On top of a drone's wing two 0.8 mm skin halves meet on the centre line, and just behind the engine cowl their front edges need tying together from outside. The skins' front edge and the cowl's rear face lie on one line; the part must stay behind it and within 70 mm of the centre line on either side. From a ridge on the centre line the surface falls about 7 mm by 58 mm out. The seam may be pulled with 4 N per millimetre of its length, in the propeller's wash, sun and rain. Number needed: 150 a year.

The strip has to sit on a ridged surface that also curves fore and aft. A flat strip would rock on the ridge, so I print it in black PA12 with its underside shaped to the skin, less about 0.12 mm for glue. At 150 a year that needs no tool.

It is 11 mm long in the direction of flight and about 2.4 mm thick: the program shifts the wing's curve partly forward, so its 3 mm of strip and 0.15 mm of glue come out a fifth thinner, square to the skin. Over that length the seam pulls with 44 N, which makes 1.7 MPa in the strip. It is 116 mm wide at the front, so each half offers about 600 mm² of glue at less than 0.1 MPa.

The front edge stops 0.5 mm behind the cowl, which can be taken off without touching it. The ends taper to 108 mm at the rear, and the corners are rounded to 2 mm.

The part in CadQuery (millimetres):

```python
"""Cowl strip. Bonded over its whole face to the skin.

x runs to the right from the centre line, y forward and z up from the wing's chord plane.
The skins' front edge and the cowl's rear face lie at y = 790.
"""

import math
import cadquery as cq

TOP = 1
BELLY = -1
HALF_SPAN = 1000
ROOT_LE, ROOT_TE = 875, 45  # leading and trailing edge on the centre line
TIP_LE, TIP_TE = 444, 186
UPPER_POLES = ((0, 0), (0, 4.6), (11, 10), (33, 8.4), (48, 5.2), (60, 4))
LOWER_POLES = ((0, 0), (0, 3.2), (10, 4.8), (30, 4.4), (50, 5), (60, 4))
POLE_SHIFTS = ((1.1, 0), (1.1, 0.5), (0.3, 1), (0, 1), (0, 1), (0, 1))  # aft and inward, for each millimetre of wall
SKIN = 0.8
BOND = 0.15  # glue line
SKIN_END = 996
STRIP_Y, STRIP_SIZE, STRIP_T, STRIP_TAPER, STRIP_R = 784, (116, 11), 3, 4, 2
TE_SWEEP = math.atan2(TIP_TE - ROOT_TE, HALF_SPAN)
LE_SWEEP = math.atan2(ROOT_LE - TIP_LE, HALF_SPAN)


def leading(x):
    return ROOT_LE - x * math.tan(LE_SWEEP)


def trailing(x):
    return ROOT_TE + x * math.tan(TE_SWEEP)


def poles(x, face, inset):
    """Poles (y, z) of the section's curve on the top or the belly, inset below the outer surface."""
    scale = (leading(x) - trailing(x)) / 100
    return [(leading(x) - back * scale - inset * aft, face * (high * scale + SKIN * (high > 0) - inset * inward))
            for (back, high), (aft, inward) in zip(UPPER_POLES if face == TOP else LOWER_POLES, POLE_SHIFTS)]


def wing(inset):
    """The wing as one solid, inset below its outer surface."""
    sections = []
    for x in (-SKIN_END, 0, SKIN_END):
        top, belly = (poles(abs(x), face, inset) for face in (TOP, BELLY))
        tail = trailing(abs(x))
        section = (
            cq.Workplane("YZ", origin=(x, 0, 0))
            .bezier(top)
            .lineTo(tail, SKIN - inset)
            .lineTo(tail, inset - SKIN)
            .lineTo(*belly[-1])
            .bezier(belly[::-1])
            .wire()
        )
        sections.append(section.val())
    return cq.Workplane(obj=cq.Solid.makeLoft(sections, True))


def oblong(width, length):
    return [(a * width / 2, b * length / 2) for a, b in ((-1, -1), (1, -1), (1, 1), (-1, 1))]


outline = [(x - math.copysign(STRIP_TAPER, x) * (y < 0), STRIP_Y + y) for x, y in oblong(*STRIP_SIZE)]

result = (
    cq.Workplane("XY")
    .polyline(outline)
    .close()
    .extrude(100)
    .edges("|Z")
    .fillet(STRIP_R)
    .intersect(wing(-BOND - STRIP_T))
    .cut(wing(-BOND))
)
```
